The upper arm of our classroom robot is a pair of 3 mm beams, and only one is driven. I need the member between them that makes the other follow.

The beams' inner faces are 16.2 mm apart. Measured from the shoulder axis, each has slots of 8.2 x 3.2 mm on its centreline at 24 and 50 mm, and a 3.2 mm hole at 35. On one beam's inner face the servo's horn reaches out to 16.5. The elbow's nuts are near 80, so stay short of 70. Up to 0.08 N m crosses from one beam to the other. The gripper's servo lead has to pass from one face of this member to the other near the shoulder, with its plug of 7.8 x 2.6 mm already fitted. It must come apart without damage. We build 1,000 a year.

A flat plate on the beams' centreline joins them with the least material. It is 3 mm acrylic, cut by laser, and its thickness has 0.2 mm of play in the 3.2 mm slots.

It runs from 18 to 58 mm. The start clears the servo's horn by 1.5 mm. Two tabs a side, 8 mm long, go through the beams and end flush with their outer faces. They are 26 mm apart, so 80 N mm loads them with about 3 N.

At 35 mm a T-shaped slot from each edge holds an M3 nut and its screw, which pull the beams against the plate. The slots are 5.8 mm deep, so 4.6 mm of acrylic is left between their ends.

The lead goes through a 4.5 x 9 opening at 25.5 mm, large enough for the plug, with 3.6 mm of plate left on each side within the body. There is a second such opening at 50.

The part in build123d (millimetres):

```python
"""Arm web."""

from build123d import *

SHEET = 3  # black cast acrylic, gauged to 0.1 either way: all flat pieces
PLAY = 0.2  # in slots, and between links that move on each other
LAYER = SHEET + PLAY
M3_HOLE = 3.2
NUT_AF = 5.5
NUT_H = 2.4
NUT_SEAT, T_SLOT_DEPTH = 2.2, 5.8  # a trapped nut's place, from the plate's edge
TAB_R = 1  # the corners of a tab lead it into its slot
TURRET_HALF = 25.5
WEB_FROM, WEB_TO, WEB_SCREW, WEB_TABS, WEB_TAB_L = 18, 58, 35, (24, 50), 8
WEB_WIRE_WAY = 25.5
Y_RODS = -TURRET_HALF + LAYER
Y_ELBOW_PLATE = Y_RODS + LAYER
Y_RIGHT_BEAM = Y_ELBOW_PLATE + LAYER
Y_CRANK = -Y_RIGHT_BEAM - SHEET
Y_DRIVE_ROD = Y_CRANK - LAYER
Y_LEFT_FOREARM = Y_DRIVE_ROD - LAYER
Y_LEFT_BEAM = Y_LEFT_FOREARM - LAYER
WEB_W = Y_LEFT_BEAM - Y_RIGHT_BEAM - SHEET


def outline(points, radius=0):
    """A polygon, its points counter-clockwise, with rounded corners."""
    with BuildSketch() as shape:
        Polygon(*points, align=None)
        if radius:
            fillet(shape.vertices(), radius)
    return shape.sketch


def span(x0, x1, y0, y1, radius=0):
    return outline([(x0, y0), (x1, y0), (x1, y1), (x0, y1)], radius)


def t_slot():
    """Room for an M3 screw and its trapped nut: it enters the edge at the origin and runs along +x."""
    with BuildSketch() as slot:
        add(span(-1, T_SLOT_DEPTH, -M3_HOLE / 2, M3_HOLE / 2))
        add(span(NUT_SEAT, NUT_SEAT + NUT_H + PLAY, -(NUT_AF + PLAY) / 2, (NUT_AF + PLAY) / 2))
    return slot.sketch


with BuildPart() as web:
    with BuildSketch():
        add(span(WEB_FROM, WEB_TO, -WEB_W / 2, WEB_W / 2, 0.5))
        with Locations(*[(x, 0) for x in WEB_TABS]):
            RectangleRounded(WEB_TAB_L, WEB_W + 2 * SHEET, TAB_R)
        with Locations(Location((WEB_SCREW, -WEB_W / 2), 90), Location((WEB_SCREW, WEB_W / 2), -90)):
            add(t_slot(), mode=Mode.SUBTRACT)
        with Locations((WEB_WIRE_WAY, 0), (WEB_TABS[1], 0)):
            RectangleRounded(4.5, 9, 1, mode=Mode.SUBTRACT)  # a servo plug passes
    extrude(amount=SHEET)

result = web.part
```
